This fairing closes the opening where a drone's front left arm enters its pod.

Datum: the rotor axis at arm height; x along the arm toward the pod, z up, mm.
- Arm skin: ends at x 1280, a rounded section 240 × 124.
- Arm tube: 101.6 diameter, drawn out through the fairing without touching.
- Clamp with its deck plates: 150 wide, x 1410 to 1600, bolt ends up to z 76.
- Skid foot: 150 wide, from x 1349, below z −65.
- Pod: its seam's centre lies 1450 aft, 1550 inboard and 125 above the datum; nose 6° down; arm at 57° to it. At 400, 600, 800 and 1000 forward of that centre, half width is 408, 372, 312, 210; height 464, 371, 256, 126; depth 184, 163, 140, 104.
- Rain, sun, rotor wash; no flight loads.
- 30 yearly.

The fairing begins 3 mm from the arm's skin with the same 240 × 124 section, then swells to meet the pod. Its back is trimmed to the pod's skin with 0.15 mm for adhesive.

A 110 mm hole leaves 4.2 mm all round the tube, so the arm can flex or be drawn without loading the fairing. Behind it a way 166 mm wide, open up to z 82, clears the clamp and its bolt ends. A slot 156 mm wide underneath clears the skid's foot.

The wall is 4.5 mm. Where the fairing would run out to a feather edge under the belly, it is cut off to a small blunt land. A shallow groove runs round the outside.

A hollow, double-curved shape with inner walls would need a complicated mould. At 30 a year I sinter it in PA12 and paint it, with the bonding face masked.

CAD program (CadQuery, mm):

```python
"""Front left shoulder."""

import math
import cadquery as cq

ROTOR_X, FRONT_Y = 1450, 1550
FRONT_SWEEP = 57
ARM_Z = 745
POD_Z, POD_TILT = 870, 6
POD_ROWS = [  # x, half width, height, depth
    (-1128, 0, 0, 0), (-1112, 165, 80, 205), (-1060, 288, 200, 312), (-950, 372, 335, 326), (-800, 414, 445, 310), (-600, 436, 522, 289),
    (-400, 442, 566, 268), (-200, 442, 586, 247), (0, 438, 574, 226), (200, 428, 533, 205), (400, 408, 464, 184), (600, 372, 371, 163),
    (800, 312, 256, 140), (1000, 210, 126, 104), (1100, 126, 60, 62), (1160, 0, 0, 0)]
FULL_TOP, FULL_BOTTOM, DRAFT = 2.3, 4.5, 3
BOND = 0.15
FRONT_SHOULDER_WALL = 4.5
LEG_SLOT_W = 156
CLAMP_WAY_TOP = 82
SHOULDER_HOLE, FRONT_TOE = 110, 1475  # round the spar; under the belly, the half of a front shoulder that lies ahead of the arm ends blunt at this station
FRONT_TOE_ARCS = [((1408, -194), (1450, -166), (1480, -130)), ((1518, 70), (1513, 114), (1498, 150))]  # in plan: where a shoulder runs out under the belly, it ends in a land about 2 high
TOE_TOP, TOE_CUT = -30, 80
FRONT_SEAM = (1388, 22)
SEAM_W = 3
SEAM_DEPTH = 1.2
FRONT_SHOULDER_ROWS = [  # station, fore, aft, bottom, top
    (1283, -120, 120, -62, 62), (1320, -130, 123, -74, 67), (1360, -160, 127, -89, 78), (1400, -205, 133, -94, 97), (1440, -235, 140, -95, 122),
    (1490, -245, 152, -92, 140), (1540, -245, 170, -80, 145), (1580, -245, 175, -66, 145)]
ARM_FULL = 3
LEG_Y = 372
TAIL_X, NOSE_X = POD_ROWS[0][0], POD_ROWS[-1][0]
POD = cq.Location((0, 0, POD_Z), (0, POD_TILT, 0))


def sin(degrees):
    return math.sin(math.radians(degrees))


def cos(degrees):
    return math.cos(math.radians(degrees))


ARM = cq.Location((ROTOR_X, -FRONT_Y, ARM_Z), (0, 0, 180 - FRONT_SWEEP))  # front right
LEG_STATION = (FRONT_Y - LEG_Y) / sin(FRONT_SWEEP)


def through(ts, vs):
    """The natural cubic spline through the values vs at ts, as a function."""
    n, h = len(ts), [b - a for a, b in zip(ts, ts[1:])]
    lead, rest, bow = [1.0] * n, [0.0] * n, [0.0] * n
    for i in range(1, n - 1):
        f = h[i - 1] / lead[i - 1] if i > 1 else 0
        lead[i] = 2 * (h[i - 1] + h[i]) - f * h[i - 1]
        rest[i] = 6 * ((vs[i + 1] - vs[i]) / h[i] - (vs[i] - vs[i - 1]) / h[i - 1]) - f * rest[i - 1]
    for i in range(n - 2, 0, -1):
        bow[i] = (rest[i] - h[i] * bow[i + 1]) / lead[i]

    def at(t):
        i = min(max(sum(s <= t for s in ts) - 1, 0), n - 2)
        a, b = (ts[i + 1] - t) / h[i], (t - ts[i]) / h[i]
        return a * vs[i] + b * vs[i + 1] + ((a ** 3 - a) * bow[i] + (b ** 3 - b) * bow[i + 1]) * h[i] ** 2 / 6
    return at


def even(rows, start, end, count):
    """Rows at even steps, on smooth curves through the given ones."""
    curves = [through([r[0] for r in rows], [r[i] for r in rows]) for i in range(1, len(rows[0]))]
    return [(x, *(curve(x) for curve in curves)) for x in (start + (end - start) * k / (count - 1) for k in range(count))]


def ring(points):
    return cq.Wire.assembleEdges([cq.Edge.makeSpline([cq.Vector(*p) for p in points], periodic=True, parameters=list(range(len(points) + 1)))])


def oval(x, y0, y1, z0, z1):
    """A section of an arm or shoulder: fuller than an ellipse."""
    points = []
    for turn in range(-90, 270, 15):
        r = (abs(cos(turn)) ** ARM_FULL + abs(sin(turn)) ** ARM_FULL) ** (-1 / ARM_FULL)
        points.append((x, (y0 + y1 + (y1 - y0) * r * cos(turn)) / 2, (z0 + z1 + (z1 - z0) * r * sin(turn)) / 2))
    return ring(points)


def station(x):
    return math.acos(1 - 2 * (x - TAIL_X) / (NOSE_X - TAIL_X))


HALF, HIGH, DEEP = (through([station(r[0]) for r in POD_ROWS], [r[i] for r in POD_ROWS]) for i in (1, 2, 3))


def skin_point(along, turn, side):
    """along runs from 0 at the tail to pi at the nose, turn from 0 on the left to pi on the right; side is 1 above the seam and -1 below."""
    n, high = (FULL_TOP, HIGH(along)) if side > 0 else (FULL_BOTTOM, DEEP(along))
    r = (abs(math.cos(turn)) ** n + abs(math.sin(turn)) ** n) ** (-1 / n)
    z = high * r * math.sin(turn)
    return TAIL_X + (NOSE_X - TAIL_X) * (1 - math.cos(along)) / 2, (HALF(along) - z * sin(DRAFT)) * r * math.cos(turn), side * z


def skin_offset(along, turn, side, out):
    p, a, b = (skin_point(along + s, turn + t, side) for s, t in ((0, 0), (1e-5, 0), (0, 1e-5)))
    a, b = ([v - u for u, v in zip(p, q)] for q in (a, b))
    normal = (a[1] * b[2] - a[2] * b[1], a[2] * b[0] - a[0] * b[2], a[0] * b[1] - a[1] * b[0])
    return [u - side * out * v / math.hypot(*normal) for u, v in zip(p, normal)]


def solve(rising, low, high):
    for _ in range(30):
        middle = (low + high) / 2
        low, high = (middle, high) if rising(middle) < 0 else (low, middle)
    return middle


def skin_section(x, side, out, skirt):
    points = []
    for turn in (k * math.pi / 24 for k in range(25)):
        along = solve(lambda s: skin_offset(s, turn, side, out)[0] - x, 0.001, math.pi - 0.001)
        points.append(cq.Vector(x, *skin_offset(along, turn, side, out)[1:]))
    for k in (0, -1):
        points[k] = cq.Vector(x, points[k].y + math.copysign(sin(DRAFT), points[k].y) * (skirt + side * points[k].z), -side * skirt)
    return cq.Wire.assembleEdges([cq.Edge.makeSpline(points, parameters=list(range(25))), cq.Edge.makeLine(points[-1], points[0])])


def pod_body(side, out, skirt=1):
    """Half of the pod as a solid, its skin moved outward by out; it reaches a little past the seam."""
    steps = [0.035 + (math.pi - 0.095) * k / 400 for k in range(401)]
    run = [0]
    for a, b in zip(steps, steps[1:]):
        run.append(run[-1] + math.dist(skin_point(a, math.pi / 4, side), skin_point(b, math.pi / 4, side)) + 900 * (b - a))
    along = through(run, steps)
    return cq.Solid.makeLoft([skin_section(skin_offset(along(run[-1] * k / 59), math.pi / 4, side, out)[0], side, out, skirt - out / 20) for k in range(60)])


def shoulder(rows, wall, seam, toes):
    """The fairing between arm and pod, in the frame of a right arm. Its back wall is bonded to the pod, and leaves a way for the arm's clamp."""
    into_arm = ARM.inverse * POD
    rows = even(rows, rows[0][0], rows[-1][0], 14)
    root = rows[0][0]

    def shrunk(by):
        return cq.Solid.makeLoft([oval(x + by, y0 + by, y1 - by, z0 + by, z1 - by) for x, y0, y1, z0, z1 in rows])

    groove = (
        cq.Workplane("XY")
        .box(SEAM_W, 600, 400)
        .rotate((0, 0, 0), (0, 1, 0), -seam[1])
        .translate((seam[0], 0, 0))
        .cut(shrunk(SEAM_DEPTH))
    )

    back = cq.Workplane("XY", origin=(root, 0, 0)).box(400, 600, 400, centered=(False, True, True))
    for side in (-1, 1):
        back = back.cut(pod_body(side, BOND + wall).moved(into_arm))
    clamp_way = (
        cq.Workplane("XY", origin=(root, 0, CLAMP_WAY_TOP - 250))
        .box(400, LEG_SLOT_W + 10, 250, centered=(False, True, False))
        .edges("|X")
        .fillet(20)
    )
    back = back.union(clamp_way)

    hollow = cq.Workplane(obj=shrunk(wall)).intersect(back)
    spar_hole = cq.Workplane("YZ", origin=(root - 1, 0, 0)).circle(SHOULDER_HOLE / 2).extrude(wall + 2)
    leg_slot = (
        cq.Workplane("XY", origin=(LEG_STATION + 135, 0, -80))
        .box(400, LEG_SLOT_W, 80)
        .edges("|Z")
        .fillet(45)
    )

    part = cq.Workplane(obj=shrunk(0)).cut(groove).cut(hollow).cut(spar_hole).cut(leg_slot)
    for side in (-1, 1):
        part = part.cut(pod_body(side, BOND).moved(into_arm))
    for start, middle, end in toes:
        toe = (
            cq.Workplane("XY", origin=(0, 0, TOE_TOP))
            .moveTo(*start)
            .threePointArc(middle, end)
            .lineTo(end[0] + TOE_CUT, end[1])
            .lineTo(start[0] + TOE_CUT, start[1])
            .close()
            .extrude(-TOE_CUT)
        )
        part = part.cut(toe)
    return part


right = shoulder(FRONT_SHOULDER_ROWS, FRONT_SHOULDER_WALL, FRONT_SEAM, FRONT_TOE_ARCS).cut(
    cq.Workplane("XY", origin=(FRONT_TOE, -150, 0)).box(100, 300, 300, centered=(False, True, True))
)

result = right.mirror("XZ")
```
